The left hand of a robot hangs on a metal plate, 5 mm thick, whose screw heads and front face need a smooth cover that turns with it through 60 degrees either way. From the wrist's roll axis, with y backward and z up, the plate lies from y -28 to -23; it is 26.8 mm wide with a rounded top, tapers below z -50 toward a 16 mm tip at z -80, and has 3.4 mm holes at x ±7, z -37 and x 0, z -48 for screws from behind. These hold the hand too: below the wrist's rim it also lies behind the plate, from y -23, and their heads seat in it at y -20.1. Below z -57.4 the hand's palm carries on, with its front at about y -35.5, and behind the plate the wrist's fixed rim, 57 mm across, ends at y -22.3, and the fixed face of the drive inside it at y -22.5; we need 150 a year.

The front blends into a free-form palm and only 150 are wanted, so I sinter this piece in PA12 and paint it.

It is a disc of 62 mm diameter, which covers the wrist's rim, with its front at y -36 and a 3 mm round edge. Downward it runs on as the top of the palm and ends at z -57, which leaves a 0.4 mm seam to the hand. Its back lies at y -23.1, so it passes the fixed rim with 0.8 mm to spare, and the drive's face with 0.6 mm.

A recess 4.9 mm deep fits round the plate with 0.25 mm of play. The plate thus keys the disc against turning, and the screws hold it and the hand on.

That leaves up to 8 mm of nylon in front of the plate. Three pilot holes of 1.7 mm go 5.7 mm into it for 2.2 x 13 mm thread-forming screws, and end more than 1 mm under the visible face.

CAD program (build123d, mm):

```python
"""Left wrist disc."""

import math
from bisect import bisect
from dataclasses import dataclass
from functools import cache
from itertools import accumulate
from build123d import *

DRAFT, SKIN_DRAFT = (math.tan(math.radians(a)) for a in (0.6, 1))  # of bosses and flat walls; of moulded skins
PALM_ROWS = [(-133, 10, 17, -22, 22, 2.4), (-128, 3.5, 22, -31, 31, 2.6), (-118, -4, 26, -37, 36.5, 2.7), (-98, -14, 26, -38.5, 37, 2.7), (-76, -20, 22.5, -37, 33, 2.7), (-54, -24, 22.5, -35.5, 28, 3), (-36, -27, 24, -35.5, 25, 3),
             (-22, -27, 26, -33, 22, 3)]
FINGERS = [[(7, -20, -88, 8), (14.5, -27, -112, 10.4), (17.5, -29.5, -138, 9.6), (14, -29.5, -166, 8.4), (1.5, -28, -195, 6.6)],
           [(9, -7, -94, 8), (15, -8.7, -116, 10), (16, -9.5, -140, 9.1), (10, -10, -166, 8.3), (-3.5, -10, -188, 6.7)],
           [(8, 6, -94, 8), (14, 8.5, -115, 10), (12.5, 9.5, -138, 8.9), (4.5, 9, -159, 7.9), (-8, 8, -175, 6.5)],
           [(6, 18, -88, 8), (11, 25.5, -109, 10), (7.5, 28, -128, 8.7), (0, 27.5, -145, 7.5), (-10, 25, -158, 6.2)]]
THUMB, THUMB_BLEND = [(-2, -12, -56, 11), (-8, -21, -80, 14.5), (-15, -30, -104, 11.8), (-18.3, -34, -124, 9.6), (-16.5, -33.5, -143, 7.2)], 8
WRIST_DISC = (31, -36, -23, 3)
UPRIGHT = Plane((0, 0, 0), x_dir=(0, 0, 1), z_dir=(0, 1, 0))  # rows run up Z
Y = Vector(0, 1, 0)
Z = Vector(0, 0, 1)


def section(x, y0, y1, z0, z1, n, mid, draft=0.0):
    """The outline across X at x: y0 to y1 wide at height mid, z0 to z1 high. n: 2 an ellipse, 3 full, 6 nearly square; (above, below) if they differ."""
    y, half, edges = (y0 + y1) / 2, (y1 - y0) / 2, []
    for high, power in zip((z1 - mid, z0 - mid), n if isinstance(n, tuple) else (n, n)):
        turns = [k * math.pi / 200 for k in range(201)]
        rise = [abs(math.sin(t)) ** (2 / power) if 0 < k < 200 else 0 for k, t in enumerate(turns)]
        fine = [(x, y + (half - draft * abs(high) * r) * math.copysign(abs(math.cos(t)) ** (2 / power), math.cos(t)), mid + high * r) for t, r in zip(turns, rise)]
        run = [0, *accumulate(math.dist(a, b) for a, b in zip(fine, fine[1:]))]
        spots = [(bisect(run, s := run[-1] * k / 12) - 1, s) for k in range(1, 12)]
        points = [fine[0], *(tuple(a + (b - a) * (s - run[i]) / (run[i + 1] - run[i]) for a, b in zip(fine[i], fine[i + 1])) for i, s in spots), fine[-1]]
        ways = [Vector(0, -draft * abs(high), way * high).normalized() * (run[-1] / 12) for way in (1, -1)]
        edges.append(Edge.make_spline([Vector(p) for p in points], ways, parameters=list(range(13)), scale=False))
    return Wire(edges)


def domed(row, depth):
    """Rows that close an end over depth."""
    x, y0, y1, z0, z1, n, mid = row
    y = (y0 + y1) / 2
    return [(x + depth * (1 - math.sqrt(1 - f * f)), y + (y0 - y) * f, y + (y1 - y) * f, mid + (z0 - mid) * f, mid + (z1 - mid) * f, n, mid)
            for f in (0.12, 0.2, 0.3, 0.4, 0.5, 0.6, 0.7, 0.8, 0.87, 0.93, 0.97, 0.99, 1)]


def stepped(table, count=None):
    """Rows at even steps, on curves that pass through the given ones and never overshoot them."""
    steps = [math.hypot(b[0] - a[0], max(abs(v - u) for u, v in zip(a[1:5], b[1:5]))) for a, b in zip(table, table[1:])]
    rates = [[(v - u) / h for u, v in zip(a, b)] for a, b, h in zip(table, table[1:], steps)]
    slopes = [rates[0], *([2 * p * q / (p + q) if p * q > 0 else 0 for p, q in zip(a, b)] for a, b in zip(rates, rates[1:])), rates[-1]]
    out, count = [], count or min(max(round(sum(steps) / 20), 2 * len(table)), 44)
    for i in range(count):
        s, k = i * sum(steps) / (count - 1), 0
        while k < len(steps) - 1 and s > steps[k]:
            s, k = s - steps[k], k + 1
        t, h = s / steps[k], steps[k]
        out.append([(1 + 2 * t) * (1 - t) ** 2 * a + t * (1 - t) ** 2 * h * p + t * t * (3 - 2 * t) * b + t * t * (t - 1) * h * q for a, b, p, q in zip(table[k], table[k + 1], slopes[k], slopes[k + 1])])
    return out


def even(rows):
    return [(*r[:5], (r[5], r[6]), r[7]) for r in stepped([(*r[:5], *(r[5] if isinstance(r[5], tuple) else (r[5], r[5])), r[6]) for r in rows])]


def body(rows, wall=0.0, shut=(False, False), dome=0, at=Plane.XY, draft=0.0):
    """A smooth solid along X through rows (x, y0, y1, z0, z1, n, mid). With wall: the room inside, which runs past each end that isn't shut. dome closes the last end round."""
    rows = [(*r[:6], r[6] if len(r) > 6 else (r[3] + r[4]) / 2) for r in rows]
    if dome:
        rows = rows[:-1] + domed(rows[-1], -dome)[::-1]
    rows = even(rows)
    if wall:
        inner = []
        for k, r in enumerate(rows):
            a, b = rows[max(k - 1, 0)], rows[min(k + 1, len(rows) - 1)]
            flare = [(b[i] - a[i]) * (-1 if i % 2 else 1) / (b[0] - a[0]) for i in range(1, 5)]
            mean = sum(flare) / 4
            along = wall * mean / math.hypot(1, mean)  # on a steep flank the room's section lies further in along X
            inner.append((r[0] + along, *(r[i] + (wall * math.hypot(1, f) - along * f) * (1 if i % 2 else -1) for i, f in zip(range(1, 5), flare)), *r[5:]))
        first, last = rows[0][0] + (wall if shut[0] else -1), rows[-1][0] - (wall if shut[1] else -1)
        inner = [r for k, r in enumerate(inner) if k in (0, len(rows) - 1) or first + 0.02 < r[0] < last - 0.02 or dome and k > 1]
        inner[0] = (first, *inner[0][1:])
        if not dome:
            inner[-1] = (last, *inner[-1][1:])
        rows = inner
    return Solid.make_loft([at * section(*r, draft) for r in rows])


def rod(start, end, d):
    start, end = Vector(start), Vector(end)
    return Solid.make_cylinder(d / 2, (end - start).length, Plane(start, z_dir=end - start))


def post(start, along, d, length=130):
    """A boss, or the pin of a hole, that widens by the draft."""
    return Solid.make_cone(d / 2, d / 2 + length * DRAFT, length, Plane(start, z_dir=along))


def block(x0, x1, y0, y1, z0, z1):
    return Solid.make_box(abs(x1 - x0), abs(y1 - y0), abs(z1 - z0), Plane((min(x0, x1), min(y0, y1), min(z0, z1))))


def outline(points):
    """A flat face through points (u, v) or (u, v, corner radius)."""
    with BuildSketch() as sketch:
        Polygon(*[p[:2] for p in points], align=None)
        for p in points:
            if len(p) > 2 and p[2]:
                fillet(sketch.vertices().sort_by_distance((p[0], p[1], 0))[0], p[2])
    face = sketch.sketch.face()
    return face if face.normal_at().Z > 0 else -face


def both_sides(points):
    """A half outline and its mirror image."""
    return [*points, *((-p[0], *p[1:]) for p in reversed(points) if p[0])]


def prism(face, axis, start, end):
    """A flat face drawn out along an axis. Its (u, v) are (y, z) along X, (x, z) along Y and (x, y) along Z."""
    start, end = sorted((start, end))
    plane = {"X": Plane.YZ.offset(start), "Y": Plane.XZ.offset(-end), "Z": Plane.XY.offset(start)}[axis]
    return Solid.extrude(plane * face, plane.z_dir * (end - start))


def turned(points, axis=Z, centre=(0, 0, 0)):
    """A round solid from its half section (radius, place along the axis[, corner radius])."""
    solid = Solid.revolve(Plane.XZ * outline(points), 360, Axis.Z)
    return solid.moved(Plane(centre, z_dir=axis).location)


def barrel(size, wall=0.0, round_end=-1, shut=True, centre=(0, 0, 0)):
    """A barrel along Y, rounded at one end; with wall, its room, which runs out at the other end unless that is shut."""
    r, front, back, edge = size
    tip, base = (front, back) if round_end < 0 else (back, front)
    base += round_end * (wall if shut else -wall)
    return turned([(0, base), (r - wall, base), (r - wall, tip - round_end * wall, edge - wall), (0, tip - round_end * wall)], Y, centre)


def digit(joints):
    """A finger or the thumb: sections at even steps along a curve through its joints, and a round tip."""
    spine = Edge.make_spline([Vector(p[:3]) for p in joints])
    rows = stepped([(z, x, y, r) for x, y, z, r in joints], 16)
    places = [(spine @ (k / 15), spine % (k / 15), row[3]) for k, row in enumerate(rows)]
    end, ahead, r = places[-1]
    places += [(end + ahead * r * math.sin(math.radians(a)), ahead, r * math.cos(math.radians(a))) for a in (30, 55, 72, 83)]
    return Solid.make_loft([Plane(at, x_dir=along, z_dir=along.cross(Y)) * section(0, -r, r, -r, r, 2.15, 0) for at, along, r in places])


@cache
def hand_skin():
    with BuildPart() as part:
        add(body(PALM_ROWS, at=UPRIGHT))
        add(digit(THUMB))
        fillet(part.edges(Select.NEW), THUMB_BLEND)
        add(barrel(WRIST_DISC))
        for joints in FINGERS:
            add(digit(joints))
    return part.part


TAPPING_HEAD = {2.2: (4.2, 1.8), 2.9: (5.5, 2.4)}


def facing(at, z_dir, x_dir=None):
    return Plane(at, z_dir=z_dir).location if x_dir is None else Plane(at, x_dir=x_dir, z_dir=z_dir).location


BOARD_T = 1.6
CAP_DEPTH = 4.8


@dataclass(frozen=True)
class Drive:
    """One size of joint drive. Its origin is the middle of the output face, Z points out, and places along it are depths below that face."""
    name: str
    can: float
    flange: float
    flange_t: float
    ring_w: float  # of the link's ring behind the flange, which lies round the drive's middle
    screw: float
    mount_angles: tuple
    out_circle: float
    out_angles: tuple
    pilot: tuple  # diameter, height
    dowel: tuple  # through the output flange, from the carrier into the link: diameter, length, height over the face
    dowel_angles: tuple
    dogs: int  # on the back of the reducer's ring; they key it to the housing
    cap_screws: int
    nut_t: float
    bearing: tuple  # crossed rollers: bore, outside, width
    gears: float  # length of the reducer
    plate: float  # where the carrier's plate ends
    motor: tuple  # outside, stack, end winding, stator bore, rotor bore
    ball: tuple  # rotor bearings: bore, outside, width
    tube: tuple  # cable tube: outside, wall
    leads: tuple  # the block in which the bus leads leave the board: radius of its middle, radial length, width, height
    screws: tuple  # lengths: flange, cap
    ratio: float
    rating: tuple  # N m rated and peak, degrees a second

    bearing_end = property(lambda s: s.nut_t + s.bearing[2])
    out_t = property(lambda s: s.nut_t + round(0.4 * s.bearing[2]))
    gear_end = property(lambda s: s.bearing_end + s.gears)
    rib = property(lambda s: s.gear_end + 2)
    stator = property(lambda s: s.rib + 1.5 + s.motor[2])
    motor_end = property(lambda s: s.stator + s.motor[1] + s.motor[2])
    rotor = property(lambda s: (s.stator - s.motor[2] + 3, s.motor_end - 3))
    hub_end = property(lambda s: s.motor_end - 1.6)
    ball_end = property(lambda s: s.hub_end - 3 - s.ball[2] / 2)
    board = property(lambda s: s.motor_end + 1.1)
    length = property(lambda s: round(s.board + BOARD_T + CAP_DEPTH, 1))
    seat = property(lambda s: (s.length - s.ring_w) / 2)
    mount_r = property(lambda s: (s.can + s.flange) / 4 + (0.25 if s.screw > 3 else 0))
    nut_thread = property(lambda s: s.bearing[1] + 1)
    seal = property(lambda s: (s.bearing[0] + s.bearing[2] / 2 + 1, s.bearing[1] - s.bearing[2] / 2 - 1.5))
    cap_d = property(lambda s: min(s.motor[0] + 2, s.can - 2.4))  # the board lies on the ledge between this and the stator's bore
    foot_r = property(lambda s: s.out_circle / 2 + 1.75 * s.screw)
    dog_angles = property(lambda s: range(0, 360, 360 // s.dogs))
    gap_r = property(lambda s: min(s.bearing[1], s.motor[0]) / 2 - 0.05)  # the gaps for the dogs stop short of both seats
    cap_angles = property(lambda s: range(180 // s.cap_screws, 360, 360 // s.cap_screws))


MINI = Drive("Mini", 40, 50, 2.5, 9, 2.5, (45, 135, 225, 315), 18, (65, 115, 245, 295), (8, 1.5), (2, 12, 3), (0,), 4, 3, 3, (25, 36, 5), 13, 10,
             (36, 8, 3, 25, 18), (8, 12, 3.5), (5, 0.4), (11.5, 6, 9, 5), (8, 4), -100, (2.4, 4.8, 300))
MINI_CHEEK = (MINI.length / 2, MINI.length / 2 + 5)  # a cheek on a mini drive, from its middle
HAND_SCREWS, HAND_TANG = ((7, -37), (-7, -37), (0, -48)), (8, -80, -50)  # the tang in the palm: half width at its tip, tip, root


def hand_plate_outline(play=0.0):
    half, (tip_half, tip, root) = MINI.foot_r + play, HAND_TANG
    return outline(both_sides([(tip_half + play, tip - play, 4), (half, root, 10), (half, half, half - 0.5)]))


TAPPING_LENGTHS = (9.5, 13, 16, 19, 22, 25, 32, 38, 45, 50)


@dataclass(frozen=True)
class Tie:
    """A thread-forming screw from behind: through the hand and the metal plate, into this disc."""
    x: float
    z: float
    front: float
    back: float
    d: float = 2.9
    spare: float = 1.5  # the pilot hole's depth beyond the tip

    bite = property(lambda t: round(2.3 * t.d, 1))
    length = property(lambda t: next(n for n in TAPPING_LENGTHS if n >= t.back - t.front + t.bite + 2))
    head = property(lambda t: facing((t.x, t.front - t.bite + t.length, t.z), Y))
    head_d = property(lambda t: TAPPING_HEAD[t.d][0])
    screw = property(lambda t: f"TAPPING {t.d}x{t.length}")

    def tower(self):
        return post((self.x, self.back, self.z), Y, self.head_d + 2.5)

    def well(self):
        seat, shank, head = self.head.position.Y, self.d / 2 + 0.2, self.head_d / 2 + 0.25
        return turned([(0, self.back), (shank, self.back), (shank, seat), (head, seat), (head + 120 * DRAFT, seat + 120), (0, seat + 120)], Y, (self.x, 0, self.z))

    def pilot(self):
        return rod((self.x, self.front, self.z), (self.x, self.front - self.bite - self.spare, self.z), round(0.78 * self.d, 1))

    def bosses(self):
        return [post((self.x, self.front, self.z), -Y, 2 * self.d), self.tower()]

    def holes(self):
        return [self.pilot(), self.well()]


HAND_TIES = [Tie(x, z, -MINI_CHEEK[1], -MINI_CHEEK[0], 2.2, 0.6) for x, z in HAND_SCREWS]
HAND_JOIN = -57  # where the wrist disc ends and the hand begins
TANG_PLAY = 0.25
side = 1

with BuildPart() as part:
    add(hand_skin())
    add(block(-60, 60, -60, -MINI_CHEEK[0] - 0.1, HAND_JOIN, 60), mode=Mode.INTERSECT)
    add(prism(hand_plate_outline(TANG_PLAY), "Y", -MINI_CHEEK[1], 0), mode=Mode.SUBTRACT)
    add([tie.pilot() for tie in HAND_TIES], mode=Mode.SUBTRACT)
    if side < 0:
        mirror(about=Plane.YZ, mode=Mode.REPLACE)

result = part.part
```
